- What it does: carries a stacker truck's load roller pair out under one fork, so that the truck can't tip forward.
- Where it starts: at the front face of a welded cross member, x 315 mm from the steering axis, z 25 to 75 mm above the floor.
- What surrounds it: when lowered, the fork covers it like a lid. The room inside is 124 mm wide and ends at z 82. Cables cross ahead of x 1,290.
- What it carries: a rocker with two rollers, on a 20 mm pin at x 1,060, z 50. The rocker is 74 mm wide, and its rollers reach 92 mm to each side of the pin.
- The pin must not turn or wander. It is 114 mm long, with a groove for a set screw round it near each end, 7 mm wide and centred 10 mm from the end. A screw 26 mm ahead of it limits the rocker's swing.
- Load: 7.3 kN upward at the pin.
- Floor: level concrete; at least 15 mm must stay free below.
- Quantity: 600 a year.

There is little height between floor and fork, so the leg is solid: S355, 60 thick and 114 wide, flame-cut, milled, drilled, reamed and tapped. Standing 18 above the floor, it leaves 5 to the fork on each side and 4 on top.

The root is the critical place, since only 50 of the height meets the cross member: 7.3 kN x 745 mm/(114 x 50²/6) = 115 MPa. The seam is welded right through. At a square end the arc would reach only some 5 in from above and below, and leave 40 of the 50 unwelded. So the leg's end has bevels of 45 degrees from above and below that meet at z 50, the middle of the seam.

A window of 210 x 76 takes the rocker, with 1 beside it and 13 beyond its rollers. A flame cut 60 deep can stray by more than that 1, so the window is cut narrower and its long sides are milled to size. Walls of 19 remain. At the window's start they see 7.3 kN x 105 mm/(38 x 60²/6) = 34 MPa.

The pin's hole is reamed to 20 through both walls. An M6 set screw from above, in the middle of one wall, holds the pin. An M8 thread 26 ahead of it takes the stop screw. The tip's corners are rounded to 35, to slide past a pallet's blocks.

The part in CadQuery (millimetres):

```python
"""Leg. x is measured from the steering axis, y from the leg's middle, and z from its underside, 18 above the floor."""

import cadquery as cq

WHEELBASE = 1060
PIVOT_Z = 50
ROCKER_T = 8
ROCKER_GAP = 58
ROCKER_STOP = 26
LEG_Z, LEG_T, LEG_W, LEG_END = 18, 60, 114, WHEELBASE + 138
SILL_Z, SILL_T, SILL_END = 25, 50, 315  # the cross member

PIN_SCREW_Y = LEG_W / 2 - 10
SEAM_MID = SILL_Z + SILL_T / 2 - LEG_Z

# bevels of 45 degrees, to weld the root right through
leg = (
    cq.Workplane("XZ")
    .polyline([
        (SILL_END, SEAM_MID),
        (SILL_END + SEAM_MID, 0),
        (LEG_END, 0),
        (LEG_END, LEG_T),
        (SILL_END + LEG_T - SEAM_MID, LEG_T),
    ])
    .close()
    .extrude(LEG_W / 2, both=True)
    .edges("|Z")
    .fillet(35)
)

half = ROCKER_GAP / 2 + ROCKER_T + 1
window = (
    cq.Workplane("XY", origin=(WHEELBASE, 0, 0))
    .box(2 * 105, 2 * half, LEG_T, centered=(True, True, False))
    .edges("|Z")
    .fillet(12)
)
leg = leg.cut(window)  # roller window

pivot = cq.Workplane("XZ").moveTo(WHEELBASE, PIVOT_Z - LEG_Z).circle(20 / 2).extrude(LEG_W, both=True)
stop = cq.Workplane("XZ").moveTo(WHEELBASE + ROCKER_STOP, PIVOT_Z - LEG_Z).circle(8 / 2).extrude(LEG_W)
pin_screw = (
    cq.Workplane("XY", origin=(WHEELBASE, PIN_SCREW_Y, PIVOT_Z - LEG_Z))
    .circle(6 / 2)
    .extrude(LEG_T - (PIVOT_Z - LEG_Z))
)

result = leg.cut(pivot).cut(stop).cut(pin_screw)
```
